The hub of a cleaning drone is a flat box between two 2 mm plates. Six spacers near its rim keep the plates apart and give the canopy something to be screwed to.

- Gap between the plates: 46 mm.
- Both plates have 3.4 mm holes in line with the spacer's axis.
- From below, an M3 screw reaches 6 mm into the spacer. From above, an M3 screw of the canopy or its hatch reaches 7.5 mm in.
- A plastic side panel, 45.7 mm high, is threaded over each spacer and has no screws of its own; its hole is 8.3 mm.
- The canopy is taken off often for service.
- The bay is damp at times.
- 360 are needed a year.

The spacer has to set a distance, take a screw at each end and pass through the panel's hole. A plain round pillar does all three.

I use 8 mm bright aluminium bar, which enters the 8.3 mm hole as it comes, so the lathe only faces it to 46 mm and works the ends. That leaves 2.5 mm of metal round an M3 thread.

Each end is tapped 9 mm deep in an 11 mm hole. The longer screw reaches 7.5 mm, so it clamps before it runs out of thread. The two holes leave 24 mm of solid bar between them. Both ends are alike, so the spacer can't be fitted upside down. A 0.3 mm chamfer takes off the sharp edge and helps the panel on. Anodising protects it in the damp bay.

The model, in OpenSCAD:

```openscad
// Hub spacer.

$fn = 96;

HUB_H = 46;  // between the plates
SPACER_D = 8;
SPACER_THREAD = 9;
CHAMFER = 0.3;
TAP_D = 3;
DRILL_D = 2.5;
eps = 0.01;

module spacer_body(d, length, c) {
    rotate_extrude()
        polygon([
            [0, 0],
            [d / 2 - c, 0],
            [d / 2, c],
            [d / 2, length - c],
            [d / 2 - c, length],
            [0, length]
        ]);
}

// Threaded hole going up from z = 0, with the drill running 2 past the thread
module tapped_hole(thread) {
    translate([0, 0, -eps]) {
        cylinder(d = DRILL_D, h = thread + 2 + eps);
        cylinder(d = TAP_D, h = thread + eps);
    }
}

difference() {
    spacer_body(SPACER_D, HUB_H, CHAMFER);
    tapped_hole(SPACER_THREAD);
    translate([0, 0, HUB_H])
        rotate([180, 0, 0])
            tapped_hole(SPACER_THREAD);
}
```
